Two identical connecting rings are needed in each silver keychain, one at either end of a short chain; that makes 3,000 a year.

What each must take:

- Chain end: a soldered sterling link of 1.2 mm wire, 5.1 by 3.4 mm inside, with the next link also in it. The solder must not remelt when the connecting ring is closed.
- At the upper end, also the key ring's finished section: 2.9 mm radially by 3.3 mm axially, corners rounded 0.5 mm. The connecting ring slides round it with at least 0.5 mm of play, and is wound on between its turns, which open 2.8 mm at most.
- At the lower end, also a pendant's eyelet: 3 mm hole, 1 mm wall, 1.4 mm thick.

A 30 N pull across the ring for ten seconds must not open it, even if joining has softened the metal. Surface silver, no nickel, daily pocket wear.

The upper end sets the bore. The key ring's section and a link's wire must lie side by side in it. At 4.6 mm they jam; at 5.2 mm about 0.6 mm of play is left after plating. The wire is 1.2 mm, like the links', so it passes easily through link and eyelet and between the key ring's turns. That makes a plain circular ring, 7.6 mm outside.

Strength decides the metal. Taken as wholly soft, a sterling ring of this size collapses at 4 × 75 × 1.2³/6 / 3.2 = 27 N, short of the 30 N pull. Phosphor bronze at 150 MPa holds 54 N and contains no nickel, so I use half-hard bronze wire with silver plate.

The wire is bent to a U round a mandrel and its legs are curled in until they butt. The joint is laser welded once the ring is hooked in, which keeps heat away from the link's solder.

The model, in OpenSCAD:

```openscad
// Jump ring. About Z.

$fn = 96;

WIRE_D = 1.2;
JUMP_D = 7.6;
JUMP_R = (JUMP_D - WIRE_D) / 2;

rotate_extrude()
    translate([JUMP_R, 0])
        circle(d = WIRE_D);
```
